The fingertips of our robot hand wear out at the surface, so each needs a cover that a fitter can pull off and replace. Spares apart, 25 a year.

The body beneath is round, 19.8 mm across and 32.7 mm long from its base, with a 1.7 mm radius at the far rim. Over the first 1 mm at the base it is only 19 mm across. Soft capacitive sensors lie flush in its surface from 3.8 to 29.2 mm, on the pad side and round both flanks to 100 degrees from the middle of the pad. They must feel light touches through the cover and be held down by it.

On the back, a hard lid lies from 4.3 to 28.7 mm, beginning 3.1 mm behind the axis. It stands 0.6 mm proud of the round body, is fitted before the cover and stays uncovered. The pad has to grip smooth cups and tools with up to 8 N. Rubber moulds here have a core that pulls straight out.

Light touches have to reach the sensors, so the skin is thin: 0.8 mm of silicone, which stretches on and off. It is a sleeve with a window in the back, 25 mm long, which leaves 0.3 mm round the lid. Closed rings remain before and behind the window, to keep the sensors pressed down. With a bore of 19.8 mm, the body's own size, they would lie on it slack, so the bore is 19.2 mm. The rings sit stretched by 3 % and press on the sensors' ends; along the window the skin only covers them, and the gap beside the lid grows to as much as 0.8 mm.

At the base a lip 1 mm long narrows to 18.4 mm and snaps into the body's step. To get there it stretches over the body with its lid, 64 mm round against its own 57.8 mm, or 11 %, which silicone bears easily. The far end has a 15.5 mm opening, which the body stretches to 16 mm, and its rim is rounded at 2.5 mm.

For grip, nine staggered rows of six nubs cover the pad, each 0.9 mm high. They put a light contact onto small spots, which presses the soft layer more than a smooth skin would. A groove 0.2 mm deep runs along the middle of the pad and another round the rim. The bore is plain apart from the lip, so the core pulls out at the base.

The model, in CadQuery:

```python
"""Skin."""

import cadquery as cq

TIP_L = 33.5
CORE_R, GUARD_T, WING_T, FOAM_T, ELECTRODE_T, SKIN_T = 7.8, 0.3, 0.1, 1, 0.7, 0.8
WING_R = CORE_R + GUARD_T
FOAM_R = WING_R + WING_T
ELECTRODE_R = FOAM_R + FOAM_T
SKIN_SQUEEZE = 0.3  # the bore's radius is this much less than the body's, so that the closed rings press on the sensors
SKIN_R = ELECTRODE_R + ELECTRODE_T - SKIN_SQUEEZE
TIP_R = SKIN_R + SKIN_T
COLLAR_L = 3.5
BAY_L = 26
BAY_X = COLLAR_L + BAY_L / 2
RIM_R = 2.5
END_FACE_D = 15.5  # 16 when stretched on the body
NUB_ROWS, NUB_PITCH, NUB_FIRST, NUB_R, NUB_H, NUB_STEP, NUBS_A_SIDE = 9, 2.9, 3.5, 1.2, 0.9, 20, 3
SEAM_W, SEAM_DEPTH = 0.5, 0.2
BEAD_L, BEAD_H = 1, 0.4  # the skin's lip snaps into the body's step
WINDOW_L = 25
WINDOW_Z = -2.8


def skin_room():
    """The skin's inside as moulded, smaller than the body that it closes round."""
    room = (
        cq.Workplane("YZ", origin=(BEAD_L, 0, 0))
        .circle(SKIN_R)
        .extrude(TIP_L - SKIN_T - BEAD_L)
        .faces(">X")
        .edges()
        .fillet(RIM_R - SKIN_T)
    )
    lip = cq.Workplane("YZ").circle(SKIN_R - BEAD_H).extrude(BEAD_L)
    end = cq.Workplane("YZ").circle(END_FACE_D / 2).extrude(TIP_L)
    return room.union(lip).union(end)


nubs = [
    cq.Location((0, 0, 0), (1, 0, 0), side * NUB_STEP * (k + 1 - row % 2 / 2))
    * cq.Location((NUB_FIRST + row * NUB_PITCH, 0, TIP_R + NUB_H - NUB_R), (0, 1, 0), 90)
    for row in range(NUB_ROWS)
    for k in range(NUBS_A_SIDE)
    for side in (-1, 1)
]
window = (
    cq.Workplane("XY", origin=(BAY_X, 0, WINDOW_Z))
    .rect(WINDOW_L, 3 * TIP_R)
    .extrude(-TIP_R)
)
seam = cq.Workplane("XY", origin=(0, 0, TIP_R)).box(2 * (COLLAR_L + BAY_L), SEAM_W, 2 * SEAM_DEPTH)
rim_seam = (  # seam round the rim
    cq.Workplane("XY")
    .moveTo(COLLAR_L + BAY_L + SEAM_W / 2, TIP_R)
    .rect(SEAM_W, 2 * SEAM_DEPTH)
    .revolve(360, (0, 0, 0), (1, 0, 0))
)

result = (
    cq.Workplane("YZ")
    .circle(TIP_R)
    .extrude(TIP_L)
    .faces(">X")
    .edges()
    .fillet(RIM_R)
    .faces("<X")
    .edges()
    .fillet(SKIN_T / 2)
    .union(cq.Workplane("XY").pushPoints(nubs).sphere(NUB_R, combine=False))
    .cut(skin_room())
    .cut(window)
    .cut(seam)
    .cut(rim_seam)
)
```
